A mechanical foot hangs in a fork of two plates, 21 mm wide and 6 mm apart. The foot's own upright is only 3 mm thick. This part fills the rest and also stops the ankle when the toes are 12° up.

Datum: ankle axis, x to the rear, z up.
- M3 screws clamp the fork at (5, −41), (5, −55) and (−5, −55).
- The shank ends in a tail 6 mm wide and 5.2 mm thick, reaching 17 mm below the axis. It must swing freely from 40° toes down until it meets the stop on its rear side.
- The foot's upright begins to bend into the sole at z = −82.
- If the foot is held while the leg is driven, the stop takes up to 7 N m.
- 20 a year.

The gap left beside the upright is 3 mm, so the part is a 3 mm plate, 21 mm wide like the fork, laser-cut with three 3.2 mm holes.

Its top edge lies at z = −18.5. The tail's corners sweep a radius of 17.3 mm, so they pass with about 1 mm to spare. Behind the tail a horn rises to z = −12, with its flank cut at 12°, so that it meets the tail face to face.

The horn decides the material. Contact lies about 15 mm from the axis, so 7 N m presses with 470 N, 4 mm above the horn's root. The root is 3.5 mm wide: 1.9 N m on 3 × 3.5² / 6 = 6.1 mm³ is about 307 MPa. S355 bears that with little to spare; S235 would bend.

The lower end stops at −80, 2 mm above the foot's bend.

The part in CadQuery (millimetres):

```python
"""Foot packer. Fills the fork beside the foot plate; its horn meets the shank's tail when the toes are right up.

Drawn flat, with the ankle axis at the origin: x to the rear, y up (the brief's z), thickness along z.
"""

import math
import cadquery as cq

CORNER_R = 1
CLEAR = {3: 3.2, 4: 4.3, 5: 5.5, 6: 6.6, 8: 9}
BAR_W = 21
HOLE_X = 5
ANKLE_TAIL_W = 6
ANKLE_STOPS = (-12, 40)
LEVER_T = 6
FOOT_ROWS = [-27 - 7 * row for row in range(8)]
FOOT_SCREWS, KEEPER_SCREW = [(HOLE_X, FOOT_ROWS[2]), (HOLE_X, FOOT_ROWS[4])], (-HOLE_X, FOOT_ROWS[4])
SOLE_T = 3
PACKER_TOP, PACKER_HORN, PACKER_BOTTOM = -18.5, -12, -80


half, stop = BAR_W / 2, math.radians(-ANKLE_STOPS[0])
horn = [((ANKLE_TAIL_W / 2 - y * math.sin(stop)) / math.cos(stop), y) for y in (PACKER_HORN, PACKER_TOP)]

result = (
    cq.Workplane("XY")
    .polyline([(-half, PACKER_TOP), (-half, PACKER_BOTTOM), (half, PACKER_BOTTOM), (half, PACKER_HORN), *horn])
    .close()
    .extrude(LEVER_T - SOLE_T)
    .edges("|Z")
    .fillet(CORNER_R)
    .faces(">Z")
    .workplane(origin=(0, 0, 0))
    .pushPoints([*FOOT_SCREWS, KEEPER_SCREW])
    .hole(CLEAR[3])
)
```
